An ankle exoskeleton has a thin metal plate under the wearer's foot, inside a running shoe in place of the insole. This part lies between plate and foot.
- The plate is 1.5 mm thick and 158 mm long. Its flat floor is 56 mm wide at the heel end and widens evenly to 80 mm at the toe end, where curved side walls begin.
- A window 88 mm long and 52 mm wide is cut in the floor, centred 79 mm from the heel end.
- The foot must not feel the window's edge or the plate's two ends.
- Plate and pad together may be at most 6 mm thick.
- The wearer weighs 75 kg and walks indoors in socks.
- Every wearer's plate differs in size. 24 a year.

The pad has to hide three edges: the window and both ends of the plate. One piece of foam over the whole floor does that, glued down, with no cut-out of its own. The 6 mm limit less the 1.5 mm plate leaves 4.5 mm; 3 mm sheet stays well inside it.

The pad runs 8 mm past the plate at each end, so it is 174 mm long and the foot rolls over foam instead of a metal edge. Its sides follow the flat floor, from 55 mm wide at the heel to 82 mm at the toe, and stop where the side walls begin to curve up, so the foam lies flat. The corners have a 7 mm radius, so they begin to curve only beyond the plate. A 16 mm radius would leave the plate's end bare for 1.6 mm at each heel corner and 2.8 mm at each toe corner, and the foot can feel that metal.

It is laser-cut from sheet. A new wearer needs only a new outline, with no cutting die.

The part in CadQuery (millimetres):

```python
"""Sole pad. x runs toward the heel, with x = 0 lying 42 mm ahead of the plate's heel end; the face glued to the plate is z = 0."""

import math
import cadquery as cq

STRUT_T, STRUT_OUT = 2.5, 55
STRUT_IN = STRUT_OUT - STRUT_T
FOOT_T, STRUT_GAP = 1.5, 0.5
SIDE_OUT = STRUT_IN - STRUT_GAP
SOLE_Z, SIDE_LEAN, FOOT_BEND_R = -85, 16, 8
KNEE_Z, KNEE_SLOPE = -38, 15  # the side's bend falls toward the toes, so the frame widens from the heel to the ball of the foot
FOOT_TOE, FOOT_HEEL = -116, 42  # the side walls run to both ends
SOLE_PAD_T, SOLE_PAD_OVER, SOLE_PAD_R = 3, 8, 7  # foam covers the window and laps over both ends; the corners curve only beyond the plate


def tan(angle):
    return math.tan(math.radians(angle))


def sole_flat(x):
    """Half the width of the flat floor."""
    along, up = cq.Vector(1, 0, tan(KNEE_SLOPE)), cq.Vector(0, tan(SIDE_LEAN), 1)
    tilt = math.degrees(up.cross(along).getAngle(cq.Vector(0, 0, -1)))
    return SIDE_OUT - (KNEE_Z + x * tan(KNEE_SLOPE) - SOLE_Z) * tan(SIDE_LEAN) - (FOOT_BEND_R + FOOT_T) * tan(tilt / 2)


def sole_pad_outline():
    toe, heel = FOOT_TOE - SOLE_PAD_OVER, FOOT_HEEL + SOLE_PAD_OVER
    return [(x, way * sole_flat(x)) for x, way in ((toe, -1), (heel, -1), (heel, 1), (toe, 1))]


pad = (
    cq.Workplane("XY")
    .polyline(sole_pad_outline())
    .close()
    .extrude(SOLE_PAD_T)
    .edges("|Z")
    .fillet(SOLE_PAD_R)
)

result = pad
```
